The welding head moves up and down on a hand-cranked slide. This part is the slide's fixed body, in which the carriage runs.

Take the body's back face as datum. The carriage is 130 mm long and needs at least 200 mm of travel. It runs on two miniature profile rails, 15 mm wide and 76 mm apart, held by M3 screws every 40 mm; the rails' feet lie 8 mm from the back. The carriage is 112 mm wide up to 32.5 mm from the back, then 82 mm wide out to 44 mm. The lead screw lies 25 mm from the back and is borne at one end. Plates 12 mm thick and 150 mm wide close both ends, each held by two M6 screws 137 mm apart at the screw's height.

Four M6 threads, 44 mm apart each way, carry the body from behind, centred 25 mm above its middle. The head weighs 400 N and tips the carriage with 155 N m. Flux dust and rain reach it. Twelve a year.

The two rails must lie flat and parallel, and that decides the process: the body is milled from 6061-T6 plate, with both rail seats cut in one piece. An extrusion would need a die and still have to be machined.

It is a channel, 150 × 42 mm and 356 mm long, which gives 356 − 130 = 226 mm of travel. The floor is 8 mm thick. Beside each rail stands a shoulder 1.5 mm high; the rail is pushed against it and is straight without measuring.

The tipping moment puts 155 / 0.087 / 2 = 0.9 kN on each rail block if the blocks stand 87 mm apart. The M3 threads go through the whole floor.

The 13 mm walls leave room for M6 threads 16 mm deep in their ends. Lips 4 mm thick reach over the rails' outer edges and leave an 84 mm mouth, 1 mm clear of the carriage on each side. That keeps flux out only where the carriage stands: the other 226 mm of the mouth is open, and 11.5 mm of each rail's 15 mm width lies bare in it, as does the whole lead screw. So the rails must be chrome-plated and their blocks have wipers at both ends, and the channel is brushed out and the rails and the screw oiled after each shift. The four mounting screws are countersunk, so the carriage passes over them. Black powder coat outside.

The part in build123d (millimetres):

```python
"""Slide body.

x runs across it, y up along the stroke, and z, which the code calls UP, out from the back. The origin is the middle of the back face.
"""

import math
from build123d import *

SLIDE_W, SLIDE_T, SLIDE_BACK, SLIDE_WALL, SLIDE_LIP, SLIDE_MOUTH = 150, 42, 8, 13, 4, 84
SLIDE_LS = CROSS_SLIDE_L, SLIDE_L = 416, 356  # this body is SLIDE_L long; the other length belongs to another slide
SCREW_Z = 25
SLIDE_BOLTS = 22
SLIDE_OFFSET = 25
RAIL_X = 38
RAIL_STEP = 40
DATUM_X, DATUM_Z = RAIL_X + 7.5, SLIDE_BACK + 1.5  # the shoulder that lines each rail up
UP = (0, 0, 1)
DOWN = (0, 0, -1)
FORE = (1, 0, 0)
CUT, SIDES = Mode.SUBTRACT, (1, -1)
PITCH = {3: 0.5, 4: 0.7, 5: 0.8, 6: 1, 8: 1.25, 10: 1.5, 12: 1.75, 14: 2, 16: 2}


def at(point, way=UP, x=None):
    """A place whose z points along way; on an upright face its y points up."""
    across = Vector(UP).cross(Vector(way))
    return Location(Plane(origin=point, z_dir=way, x_dir=x or (across if across.length > 1e-6 else FORE)))


def corners(x, y):
    return [(i * x, j * y) for i in SIDES for j in SIDES]


def mirrored(half):
    """The whole outline from its half on +x."""
    return [*half, *[(-x, *rest) for x, *rest in reversed(half)]]


def outline(points, r=0):
    """A face through (x, y) or (x, y, corner radius) points."""
    if sum(a[0] * b[1] - a[1] * b[0] for a, b in zip(points, [*points[1:], points[0]])) < 0:
        points = points[::-1]
    face = Face(Wire.make_polygon([p[:2] for p in points]))
    for x, y, *own in points:
        if radius := own[0] if own else r:
            face = face.fillet_2d(radius, [min(face.vertices(), key=lambda v: math.hypot(v.X - x, v.Y - y))])
    return face


def boss(d, length, points, way=UP, mode=Mode.ADD):
    with Locations(*[at(p, way) for p in points]):
        Cylinder(d / 2, length, align=(Align.CENTER, Align.CENTER, Align.MIN), mode=mode)


def bore(d, depth, points, way=UP):
    """Holes into the face that looks along way."""
    boss(d, depth, points, tuple(-Vector(way)), CUT)


def tapped(d, depth, points, way=UP):
    """Blind threads; the tap drill goes three pitches deeper."""
    bore(d, depth, points, way)
    bore(round(d - PITCH[d], 1), depth + 3 * PITCH[d], points, way)


def countersunk(d, depth, points, way=UP):
    """Clearance holes for ISO 10642 heads."""
    bore(d * 1.1, depth, points, way)
    with Locations(*[at(p, way) for p in points]):
        Cone(d / 2, 1.12 * d, 0.62 * d, align=(Align.CENTER, Align.CENTER, Align.MAX), mode=CUT)


SLIDE_SECTION = mirrored([(SLIDE_W / 2, 0), (SLIDE_W / 2, SLIDE_T - 2), (SLIDE_W / 2 - 2, SLIDE_T), (SLIDE_MOUTH / 2, SLIDE_T), (SLIDE_MOUTH / 2, SLIDE_T - SLIDE_LIP),
                          (SLIDE_W / 2 - SLIDE_WALL, SLIDE_T - SLIDE_LIP), (SLIDE_W / 2 - SLIDE_WALL, DATUM_Z), (DATUM_X, DATUM_Z), (DATUM_X, SLIDE_BACK)])
END_SCREW_X = (SLIDE_W - SLIDE_WALL) / 2


def rail_holes(length):
    """Along a rail, in a slide of this length."""
    steps = (length - RAIL_STEP // 2) // RAIL_STEP
    return [(k - steps / 2) * RAIL_STEP for k in range(steps + 1)]


length = SLIDE_L
mount = SLIDE_OFFSET

with BuildPart() as body:
    extrude(Plane.XZ * outline(SLIDE_SECTION), amount=length / 2, both=True)
    for s in SIDES:
        tapped(6, 16, [(k * END_SCREW_X, s * length / 2, SCREW_Z) for k in SIDES], (0, s, 0))
    countersunk(6, SLIDE_BACK, [(x, mount + y, SLIDE_BACK) for x, y in corners(SLIDE_BOLTS, SLIDE_BOLTS)])
    bore(3, SLIDE_BACK, [(s * RAIL_X, y, 0) for s in SIDES for y in rail_holes(length)], DOWN)

result = body.part
```
